We need the end stop that holds a rubber buffer at each end of a floor track. A 760 kg gantry runs into two of them at once, at 0.25 m/s, and each takes 2,400 N along the track.

Heights are from the top face of the steel strip it stands on. The strip is 70 mm wide. The buffer is 65 mm in diameter with an M16 stud 45 mm long, and its axis is 164 mm up, on the strip's centreline. Its lock nut is 19.6 mm high and goes on from behind. Behind the stop, a triangular plate 70 mm high will be welded to it and to the strip.

The site is damp and dusty. 480 a year.

The force acts 164 mm up and the plate behind reaches 70 mm, so the worst section is just above that plate: 2,400 N x 94 mm = 226 N m. A 60 x 20 flat bar in S235 has 4,000 mm³ there, which gives 56 MPa. Even at the foot, with no help from the plate, it would be 98 MPa.

The bar is 60 wide on a 70 strip, leaving 5 mm each side for a fillet weld. It is sawn to 200 mm, so it backs the buffer right up to its top edge at 196.5. One 17.5 mm hole at 164 takes the stud. With 20 mm of bar and 19.6 of nut, the 45 mm stud still shows about 5 mm of thread.

That leaves a saw cut and one drilled hole, and paint with the track keeps off the damp.

The model, in OpenSCAD:

```openscad
// Buffer post.

$fn = 96;

eps = 0.1;

M16_CLEAR = 17.5;
STRIP_T = 6;
BUFFER_Z = 170;
BUFFER_POST = [60, 20, 200];

module flat_bar(w, h, length) {
    translate([-w / 2, -h / 2, 0])
        cube([w, h, length]);
}

difference() {
    flat_bar(BUFFER_POST[0], BUFFER_POST[1], BUFFER_POST[2]);

    translate([0, 0, BUFFER_Z - STRIP_T])
        rotate([90, 0, 0])
            cylinder(d = M16_CLEAR, h = BUFFER_POST[1] + 2 * eps, center = true);
}
```
